A small gearmotor in a robot's wrist fork drives a belt, and this piece carries it and lets it move 1.5 mm either way to fit and tension that belt. Measured from the shaft at the gearbox's face, with x along the belt, the gearbox is 36 mm round with a 22 mm pilot and four M3 threads on a 28 mm circle at 45°; it passes through a slot 37 mm wide in the fork, beside which four fixed M3 clamp screws stand at (±7, ±23.5), and the piece lies in a pocket 3.5 mm deep. The belt pulls with up to 90 N, 14 mm in front of the gearbox's face, and the yearly need is 100.

The gearbox hangs in an open slot, so the piece has to bridge it and be clamped on both sides. It is 56 mm across the slot and 30 mm along the belt, just enough for the gearbox's screws and the clamp slots.

At 3 mm thick it stays 0.5 mm below the pocket's rim. The belt bends it with 90 x 14 = 1,260 Nmm. The weakest section, through the clamp slots and the pilot hole, keeps about 30 mm of width, or 30 x 3² / 6 = 45 mm³, so the stress is 28 MPa. Aluminium 6061-T6 takes that with a wide margin.

Four slots, 3.4 mm wide with 3 mm of travel, give the 1.5 mm each way. A 22.2 mm hole sits on the gearbox's pilot and centres the gearbox.

The blank is laser-cut from sheet and the gearbox's screw holes are drilled in a jig. Its corners are rounded to 2 mm.

The part in FreeCAD (millimetres):

```python
"""Pitch slide."""

import math

import FreeCAD as App
import Part
from FreeCAD import Vector

# NEMA 17
MOTOR_PILOT = 22
MOTOR_THREAD = 3
MOTOR_CIRCLE = 28
MOTOR_FIRST = 45

SLIDE_THICK = 3
SLIDE_EDGE = ((-15, 16), (-13, 28), (13, 28), (15, 16))
SLIDE_CLAMPS = (-7, 7)
SLIDE_SPAN = 23.5
SLIDE_SLACK = 1.5
SLIDE_TAKE_UP = 1.5
SLIDE_CORNER = 2
CLAMP_THREAD = 3
CLEARANCE = {3: 3.4, 4: 4.5, 5: 5.5, 6: 6.6}


def ring(d, count, start=0):
    return [(d / 2 * math.cos(a), d / 2 * math.sin(a)) for a in (math.radians(start + 360 * k / count) for k in range(count))]


def grid(xs, ys):
    return [(x, y) for x in xs for y in ys]


def both(size):
    return (-size, size)


def bore(x, y, d, z0, z1):
    """A round hole along z."""
    return Part.makeCylinder(d / 2, z1 - z0, Vector(x, y, z0))


def slot(x, y, length, d, z0, z1):
    """A slot along x, with its length between the centres of its ends."""
    h, r = length / 2, d / 2
    a, b = Vector(x - h, y - r, z0), Vector(x + h, y - r, z0)
    c, e = Vector(x + h, y + r, z0), Vector(x - h, y + r, z0)
    outline = Part.Wire([
        Part.LineSegment(a, b).toShape(),
        Part.Arc(b, Vector(x + h + r, y, z0), c).toShape(),
        Part.LineSegment(c, e).toShape(),
        Part.Arc(e, Vector(x - h - r, y, z0), a).toShape(),
    ])
    return Part.Face(outline).extrude(Vector(0, 0, z1 - z0))


def mirrored(half):
    """The corners of an outline that is symmetric about x, counter-clockwise from those of its +y half."""
    return [*((x, -y) for x, y in half), *reversed(half)]


def motor_slide():
    """A plate on a gearbox's pilot, with slots for its clamp screws and holes for the other screws."""
    middles = [x + (SLIDE_TAKE_UP - SLIDE_SLACK) / 2 for x in SLIDE_CLAMPS]
    corners = [Vector(x, y, 0) for x, y in mirrored(SLIDE_EDGE)]
    blank = Part.Face(Part.makePolygon(corners + corners[:1]))
    plate = blank.extrude(Vector(0, 0, SLIDE_THICK))
    uprights = [e for e in plate.Edges if abs(e.CenterOfMass.z - SLIDE_THICK / 2) < 0.01]
    plate = plate.makeFillet(SLIDE_CORNER, uprights)

    z0, z1 = -0.5, SLIDE_THICK + 0.5
    holes = [bore(0, 0, MOTOR_PILOT + 0.2, z0, z1)]
    for x, y in grid(middles, both(SLIDE_SPAN)):
        holes.append(slot(x, y, SLIDE_SLACK + SLIDE_TAKE_UP, CLEARANCE[CLAMP_THREAD], z0, z1))
    for x, y in ring(MOTOR_CIRCLE, 4, MOTOR_FIRST):
        holes.append(bore(x, y, CLEARANCE[MOTOR_THREAD], z0, z1))
    return plate.cut(holes)


result = motor_slide()
Part.show(result)
```
